One arm carries two motors on a common axis, one facing up and one down. You design the arm and the upper half of the pod; a separate cup with the lower motor closes it at mid-height, on two 2.2 mm screws.

The pod's centre is 114 mm from the drone's middle, and the arm rises outward by 7 degrees. At the root, two level plates lie 2.5 mm above and 18.5 mm below the pod's centre. M3 screws pass through both, 36 mm from the middle and 9.5 mm to each side. Each plate also has a 3 mm hole for a peg, 43 mm from the middle, and the lower one a 2.4 mm hole for a fixing screw at 36.5 mm. The arm leaves the fuselage through a corner; the fuselage is 84 mm wide, its sides are crowned to a radius of 200 mm and its corners rounded to 15 mm.

The motor is 27.9 mm across, has M3 holes on 16 x 19 mm and seats 7.5 mm above the pod's centre. A spar, 2 x 10 mm, lies along the arm from 70 mm inside the axis outward, and must be able to slide 4 mm further in. Six 1.6 mm motor wires, two 1.4 mm lamp leads and a 2 mm camera lead run to the root. Motors must come off without soldering. Peak thrust is 9.5 N a pair. 400 a year.

Wire ways, a blind spar slot and a hollow pod in one piece leave sintering as the sensible process, and PA12 is tough. Thrust isn't the problem: 9.5 N at about 75 mm gives under 1 MPa near the root.

The beam narrows to 15.5 x 17 mm. In its middle is a slot of 2.3 x 10.3 mm that ends 4.1 mm behind the spar, which gives the stroke. On each side runs a wire way 4 mm wide and up to 13 mm high.

The root fills the 21 mm between the plates, with level faces and a 2.8 mm peg on each to place it while the wiring is done. The pod is 40 mm across, and its 29.6 mm mouth leaves 0.85 mm round the motor. The motor's floor is 2.5 mm thick, with a slot for the leads. Under it, barbed teeth hold the leads' bullet plugs, so a motor unplugs once the cup is off.

The part in CadQuery (millimetres):

```python
"""Arm. Its origin is the pod's centre, and its axes are tilted with the arm, 7 degrees from level.
The heights of pod, plates and fuselage (POD_Z, LOWER_PLATE_Z, UPPER_PLATE_Z, BAY_Z, NECK_Z) are level ones, from the drone's origin, 12.5 above the pod's centre."""

import math
import cadquery as cq

PILOT = 1.7
CLEAR_3 = 3.4
PLAY = 0.2  # between sintered pieces and what they hold
LEAD_IN = 0.4  # chamfer at the mouth of the spar's slot and at the tips of the pegs
WHEELBASE, DIHEDRAL, POD_Z, ROTOR_TIP = 238, 7, -12.5, 41
POD_R = WHEELBASE / 2 - ROTOR_TIP * math.sin(math.radians(DIHEDRAL))
ARM_ROWS = [(-90, 18, 19, 4.5), (-62, 18, 19, 4.5), (-30, 15.5, 17, 4.5), (-12, 21, 24, 4.5)]  # x, width, height, corner
ARM_BLENDS = (  # into the fuselage, and into the pod
    [(-72.5, 33, 30, 12), (-63, 22, 23, 7), (-50, 16.4, 17.6, 4.5)],
    [(-32, 15, 16.5, 4.5), (-22, 19.5, 20.5, 6.5), (-12, 29, 28, 10)],
)
BLEND_END = [(-66, -15), (-70, -4), (-60, 13)]  # x, z of an arc on which the blend stops, in an edge blunt enough to sinter
POD_D, POD_H, POD_MOUTH, POD_FLOOR, MOTOR_Z = 40, 39, 29.6, 2.5, 7.5
POD_SCREWS, POD_SEAM_R, SPOT_FACE = [(8.7, 15), (8.7, -15)], 20.6, 0.5
POD_SPIGOT = (3.8, 1.2)  # round each pod screw
SPAR_X = (-70, 66.5)
SPAR_T = 2
SPAR_IN_H = 10
SPAR_STROKE = 4  # in a bump the cage springs, and a spar slides so far into its arm before it stops, short of the blades
ROOT_R, ROOT_SCREWS = 31, [(36, 9.5), (36, -9.5)]
ROOT_FIX_R, ROOT_PEG_R, ROOT_PEG = 36.5, 43, (2.8, 1.4)  # a screw and two pegs hold an arm while the frame is wired
WIRE_WAY = (2.2, 6.2, 13)  # channel on each side of the spar: from y, to y, height. The lamp's and the camera's flat plugs pass it on edge
LEAD_SLOT, LEAD_SLOT_X = (20, 4.6), 13.5
BULLET_D = 3
BULLET_Y = 7.6
BULLET_Z = 2.2
TOOTH_T, TOOTH_W, TOOTH_BARB, TOOTH_TIP_Z = 0.9, 2.6, 0.3, 0.8
BULLET_YS = [BULLET_Y + k * (BULLET_D + TOOTH_T) for k in (-1, 0, 1)]
MOTOR_HOLES = [(8, 0), (-8, 0), (0, 9.5), (0, -9.5)]
MOTOR_CLOCK = 45
BODY_W = 84
CROWN_R = 200
BODY_CORNER = 15
SKIN = 1.5
BAY_Z = -119
NECK_Z = 46
PLATE_T, LOWER_PLATE_Z, UPPER_PLATE_Z = 1.5, -32.5, -10
FLOOR_VENT = (-12, 0)
POD_LEAD_Y = 3.2  # the lamp and camera leads leave the pod beside the spar


def from_level(shape):
    """Bring a shape from the drone's level frame into the arm's."""
    return shape.translate((-POD_R, 0, -POD_Z)).rotate((0, 0, 0), (0, 1, 0), DIHEDRAL)


def flare(gap, height):
    """Cutter for the lead-in of a slot whose mouth lies on x = 0 and faces +x."""
    return (
        cq.Workplane()
        .polyline([(-LEAD_IN, -gap / 2), (LEAD_IN, -gap / 2 - 2 * LEAD_IN), (LEAD_IN, gap / 2 + 2 * LEAD_IN), (-LEAD_IN, gap / 2)])
        .close()
        .extrude(height / 2, both=True)
    )


def peg(d, height):
    return cq.Workplane().circle(d / 2).extrude(height).edges(">Z").chamfer(LEAD_IN)


def arm_loft(rows):
    sections = []
    for x, width, height, corner in rows:
        section = cq.Workplane("YZ", origin=(x, 0, 0)).rect(width, height).val()
        sections.append(section.fillet2D(corner, section.Vertices()))
    return cq.Workplane(obj=cq.Solid.makeLoft(sections))


def barrel(radius, mouth, height):
    """The pod's outside, from below its seam up to its mouth."""
    return (
        cq.Workplane("XZ")
        .moveTo(0, -MOTOR_Z)
        .lineTo(radius, -MOTOR_Z)
        .lineTo(radius, MOTOR_Z)
        .tangentArcPoint((mouth, height), relative=False)
        .lineTo(0, height)
        .close()
        .revolve(360, (0, 0), (0, 1))
    )


def plug_comb():
    """Four barbed teeth under the upper floor, and beside them a rib that backs the three plugs."""
    deck, back, width = MOTOR_Z - POD_FLOOR, BULLET_Z + BULLET_D / 2, 3 * BULLET_D + 4 * TOOTH_T
    teeth = (
        cq.Workplane("YZ")
        .moveTo(BULLET_Y, (deck + TOOTH_TIP_Z) / 2)
        .rect(width, deck - TOOTH_TIP_Z)
        .extrude(-TOOTH_W)
    )
    seats = (
        cq.Workplane("YZ")
        .pushPoints([(y, BULLET_Z + deck / 2) for y in BULLET_YS])
        .slot2D(deck + BULLET_D, BULLET_D, 90)
        .extrude(-TOOTH_W)
    )
    mouths = (
        cq.Workplane("YZ")
        .pushPoints([(y, BULLET_Z) for y in BULLET_YS])
        .rect(BULLET_D - 2 * TOOTH_BARB, deck)
        .extrude(-TOOTH_W)
    )
    rib = cq.Workplane(origin=(0.6, BULLET_Y, back)).box(1.2, width, deck - back, centered=(False, True, False))
    return teeth.cut(seats).cut(mouths).union(rib)


def column(low, high, inset=0.0):
    """A square with crowned sides and round corners."""
    radius, centre = CROWN_R - inset, CROWN_R - BODY_W / 2
    crown = BODY_W / 2 - inset
    corner = (math.sqrt(2 * radius**2 - centre**2) - centre) / 2
    return (
        cq.Workplane(origin=(0, 0, low))
        .moveTo(corner, -corner)
        .threePointArc((crown, 0), (corner, corner))
        .threePointArc((0, crown), (-corner, corner))
        .threePointArc((-crown, 0), (-corner, -corner))
        .threePointArc((0, -crown), (corner, -corner))
        .close()
        .extrude(high - low)
        .edges("|Z")
        .fillet(BODY_CORNER - inset)
    )


deck = MOTOR_Z - POD_FLOOR
root_z = LOWER_PLATE_Z + PLATE_T
root_h = UPPER_PLATE_Z - root_z

fuselage = column(BAY_Z, NECK_Z, -1.5 * PLAY).rotate((0, 0, 0), (0, 0, 1), 45)
beyond_blend = (
    cq.Workplane("XZ")
    .moveTo(*BLEND_END[0])
    .threePointArc(BLEND_END[1], BLEND_END[2])
    .lineTo(-POD_R, POD_D)
    .lineTo(-POD_R, -POD_D)
    .close()
    .extrude(POD_D, both=True)
)
arm = (
    arm_loft(ARM_BLENDS[0])
    .cut(from_level(fuselage))
    .cut(beyond_blend)
    .union(arm_loft(ARM_ROWS))
    .union(arm_loft(ARM_BLENDS[1]))
    .union(barrel(POD_D / 2, POD_MOUTH / 2 + 1.3, POD_H / 2))
)

# Root, with level faces for the two centre plates
root_centre = (ROOT_SCREWS[0][0], 0, root_z)
root = (
    cq.Workplane(origin=root_centre)
    .rect(7.5, 2 * ROOT_SCREWS[0][1])
    .extrude(root_h)
    .union(cq.Workplane(origin=root_centre).rect(20, 8).extrude(root_h))
    .union(cq.Workplane(origin=(0, 0, root_z)).pushPoints(ROOT_SCREWS).circle(3.8).extrude(root_h))
)
lower_peg = peg(*ROOT_PEG).rotate((0, 0, 0), (1, 0, 0), 180).translate((ROOT_PEG_R, 0, root_z))
upper_peg = peg(*ROOT_PEG).translate((ROOT_PEG_R, 0, UPPER_PLATE_Z))
arm = (
    arm.union(from_level(root))
    .cut(from_level(cq.Workplane(origin=(0, 0, root_z)).rect(100, 40).extrude(-10)))
    .cut(from_level(cq.Workplane().box(2 * ROOT_R, 40, 100)))
    .cut(from_level(cq.Workplane().pushPoints(ROOT_SCREWS).circle(CLEAR_3 / 2).extrude(50, both=True)))
    .union(from_level(lower_peg))
    .union(from_level(upper_peg))
    .cut(from_level(cq.Workplane(origin=(ROOT_FIX_R, 0, root_z)).circle(PILOT / 2).extrude(6)))
)

# Hollow pod: a well for the motor, and a room under its floor
posts = cq.Workplane().pushPoints(POD_SCREWS).circle(3.4).extrude(POD_H, both=True)
room = cq.Workplane().circle(POD_D / 2 - SKIN).extrude(deck, both=True).cut(posts)
well = (
    cq.Workplane("XZ", origin=(0, 0, MOTOR_Z))
    .polyline([(0, 0), (POD_D / 2 - 1.7, 0), (POD_D / 2 - 2.4, 5), (POD_MOUTH / 2, 10.8), (0, 10.8)])
    .close()
    .revolve(360, (0, 0), (0, 1))
    .cut(posts)
)
motor_holes = (
    cq.Workplane(origin=(0, 0, deck))
    .pushPoints(MOTOR_HOLES)
    .circle(1.6)
    .extrude(2 * POD_FLOOR)
    .rotate((0, 0, 0), (0, 0, 1), MOTOR_CLOCK)
)
spot_faces = (
    cq.Workplane(origin=(0, 0, deck))
    .pushPoints(MOTOR_HOLES)
    .circle(3.1)
    .extrude(SPOT_FACE, both=True)
    .rotate((0, 0, 0), (0, 0, 1), MOTOR_CLOCK)
)
arm = (
    arm.cut(room)
    .cut(well)
    .cut(cq.Workplane(origin=(0, 0, MOTOR_Z)).circle(POD_MOUTH / 2).extrude(POD_H))
    .cut(cq.Workplane(origin=(0, 0, MOTOR_Z)).circle(3.5).extrude(SPOT_FACE, both=True))  # clears the shaft's end
    .cut(cq.Workplane(origin=(0, 0, deck)).moveTo(*FLOOR_VENT).circle(3.4).extrude(2 * POD_FLOOR))
    .cut(motor_holes)
    .cut(spot_faces)
    .cut(cq.Workplane().moveTo(LEAD_SLOT_X, 0).slot2D(*LEAD_SLOT, 90).extrude(MOTOR_Z, both=True))
    .union(plug_comb())
    .union(plug_comb().translate((0, -2 * BULLET_Y, 0)))
)

# Slot for the spar, and a way for the wires on each side of it
slot_end = cq.Workplane(origin=(SPAR_X[0] - SPAR_STROKE - 0.1, 0, 0))
slot_t, slot_h = SPAR_T + 1.5 * PLAY, SPAR_IN_H + 1.5 * PLAY
arm = (
    arm.cut(slot_end.box(120, slot_t, slot_h, centered=(False, True, True), combine=False))
    .cut(slot_end.box(4, 2 * WIRE_WAY[0] + 1, 5, centered=(False, True, True), combine=False))  # lets the powder out of the slot's end
    .cut(flare(slot_t, slot_h).translate((POD_D / 2, 0, 0)))
)
half = WIRE_WAY[2] / 2
for side in (1, -1):
    wire_way = (
        cq.Workplane("XZ")
        .workplane(offset=side * (WIRE_WAY[0] + WIRE_WAY[1]) / 2)
        .polyline([(-95, -half), (-30, -half + 1), (-15, -deck + 0.5), (-15, deck - 0.5), (-30, half - 1), (-95, half)])
        .close()
        .extrude((WIRE_WAY[1] - WIRE_WAY[0]) / 2, both=True)
    )
    lead_way = cq.Workplane(origin=(POD_D / 2, side * POD_LEAD_Y / 2, 0)).box(8, POD_LEAD_Y + 3.2, 3.2)
    arm = arm.cut(wire_way).cut(lead_way)

# Seam of the lower cup, with a spigot round each screw
arm = arm.cut(cq.Workplane().circle(POD_SEAM_R + PLAY).extrude(-POD_H))
for x, y in POD_SCREWS:
    arm = arm.union(peg(*POD_SPIGOT).rotate((0, 0, 0), (1, 0, 0), 180).translate((x, y, 0)))
arm = arm.cut(
    cq.Workplane(origin=(0, 0, -POD_SPIGOT[1])).pushPoints(POD_SCREWS).circle(PILOT / 2).extrude(POD_SPIGOT[1] + 6.5)
)

result = arm
```
